- Upper support of the two blade pivots in a folding drone propeller; a hub below carries their lower ends.
- Datum: rotor axis, x toward the blades. Sizes in mm.
- Pivots: 12 diameter at x = ±36, each with a 90° countersunk head of 16, pulled down by a screw from below.
- Under it at each pivot, a disc spring of 25 diameter pushes up with 515 N.
- Each blade pulls outward with 4.9 kN at 3,000 rpm, about midway between hub and plate.
- Four M5 cap screws at (±10, ±10), heads 8.5 across, hold the hub to the motor. They must come out with the propeller still assembled.
- The hub below is 104 x 34.
- Rain and dust; 2,000 a year.

About half of each blade's pull, 2.45 kN, reaches this plate and runs straight through it to the opposite pivot. A flat strip does that best, so it is laser-cut from 4.76 mm plate to the hub's own outline, 104 x 34 mm with rounded ends.

The narrowest place is beside the screw holes: 34 - 2 x 9 = 16 mm wide, which gives 2,450 / 76 = 32 MPa. The countersinks are 2 mm deep and leave 2.76 mm of straight bore. There the pivot bears 2,450 / (12 x 2.76) = 74 MPa, even without the cone's help. Thinner plate would leave little bore under the countersink. 7075-T6 keeps these holes round under a load that comes with every flight.

The four 9 mm holes let the hub screws' heads through, so the propeller comes off whole.

CAD program (CadQuery, mm):

```python
"""Hub plate. The hub's screws pass through it, so that the propeller comes off whole."""

import cadquery as cq

SLAB = 4.76
HUB_L = 104
HUB_W = 34
HUB_SCREW = 10
PIVOT_X = 36
PIVOT_D = 12
PIVOT_HEAD_D = 16

HUB_WELL_D = 9
PIVOT_XS = (-PIVOT_X, PIVOT_X)

result = (
    cq.Workplane("XY")
    .box(HUB_L, HUB_W, SLAB, centered=(True, True, False))
    .edges("|Z")
    .fillet(HUB_W / 2 - 1)
    .faces(">Z")
    .workplane(origin=(0, 0, SLAB))
    .rarray(2 * HUB_SCREW, 2 * HUB_SCREW, 2, 2)
    .hole(HUB_WELL_D)
    .faces(">Z")
    .workplane(origin=(0, 0, SLAB))
    .pushPoints([(x, 0) for x in PIVOT_XS])
    .cskHole(PIVOT_D, PIVOT_HEAD_D, 90)
)
```
